This shelf holds the flight battery of a quadrotor between its four legs. The datum is the aircraft's centre; a runs across the battery and b along it.

1. The battery is 52 mm wide, 160 mm long and weighs 430 g. It lies centred on a, from b = -107 to 53, and must stay put at 3 g and come off by hand.
2. Two hook-and-loop straps, 16 x 1.2 mm, go round battery and shelf at b = ±30.
3. Four legs, sandwich panels 4 mm thick, pass through at 45 degrees to a and b, from 62 to 82 mm out. The shelf rests on their shoulders, 1.5 mm wide, and is bonded to the legs with epoxy.
4. Cables with plugs up to 10 mm wide pass down beside the battery, around a = -46 and b = 10 to 34.
5. The aircraft works in dry halls. Yearly need: 100.

The battery presses with 0.43 x 9.81 x 3 = 12.7 N. Its middle lies at b = -27, and it reaches 52 mm past the shelf's edge, so the two legs on that side carry about four fifths of this, some 5 N each. A 1.5 mm plate of phenolic laminate takes that, and is routed in one set-up.

The middle is a 110 mm square. That width leaves 3 mm of edge outside the cable opening, which is 26 x 11 mm at a = -46.5, b = 22, so that plugs can be fed through it. Lobes 26 mm wide reach out to 88 mm round the legs, about 5 mm past their slots. These are 4.35 mm wide, with reliefs in the corners for the legs' square edges.

Four strap slots, 19 x 3 mm, lie at a = ±27.1. They start just under the battery's edge and end 2.6 mm outside it, so a strap runs straight down its side and pulls it tight. The extra 3 mm of length lets the 16 mm strap thread easily.

CAD program (build123d, mm):

```python
"""Battery shelf."""

from build123d import *

SKIN, CORE = 0.5, 3
PANEL = CORE + 2 * SKIN
SLOT_PLAY, PANEL_PLAY = 0.3, 0.35  # along a slot, and across it; epoxy fills it, and seals the cores' cut edges
RELIEF_R = 1.1  # in slot corners, for a cutter of 2
SHELF_T = 1.5
LEG_IN, LEG_OUT = 62, 82
LOBE_W = 26
LOWER_WAIST, LOWER_LOBE, LOWER_BLEND = 55, 75, 20
RISER_SLOT_AT, RISER_SLOT = (-46.5, 22), (26, 11)  # in the battery shelf; the leads' plugs pass it
BATTERY = (52, 160, 27)
STRAP_T = 1.2
STRAP_B = 30
STRAP_SLOT = (19, 3)


def mortise(start, end):
    """A slot along x for a sandwich panel, with a relief in each corner."""
    length, width, inset = end - start + SLOT_PLAY, PANEL + PANEL_PLAY, 1.3 * RELIEF_R
    with BuildSketch() as slot:
        with Locations(((start + end) / 2, 0)):
            Rectangle(length, width)
            with GridLocations(length - inset, width - inset, 2, 2):
                Circle(RELIEF_R)
    return slot.sketch


def shelf_outline(waist, lobe, blend, slot_from, slot_to):
    """A waisted square along a and b, with a slotted lobe at each corner."""
    slot = mortise(slot_from, slot_to)
    with BuildSketch() as shelf:
        Rectangle(2 * waist, 2 * waist)
        for turn in (45, -45):
            SlotCenterToCenter(2 * lobe, LOBE_W, rotation=turn)
        fillet([v for v in shelf.vertices() if abs(max(abs(v.X), abs(v.Y)) - waist) < 0.01], blend)
        with PolarLocations(0, 4, 45):
            add(slot, mode=Mode.SUBTRACT)
    return shelf.sketch


outline = shelf_outline(LOWER_WAIST, LOWER_LOBE, LOWER_BLEND, LEG_IN, LEG_OUT)
with BuildPart() as shelf:
    extrude(outline, SHELF_T)
    with BuildSketch():
        with GridLocations(BATTERY[0] + STRAP_T + 1, 2 * STRAP_B, 2, 2):
            SlotOverall(*STRAP_SLOT, rotation=90)
        with Locations(RISER_SLOT_AT):
            SlotOverall(*RISER_SLOT, rotation=90)
    extrude(amount=SHELF_T, mode=Mode.SUBTRACT)

result = shelf.part
```
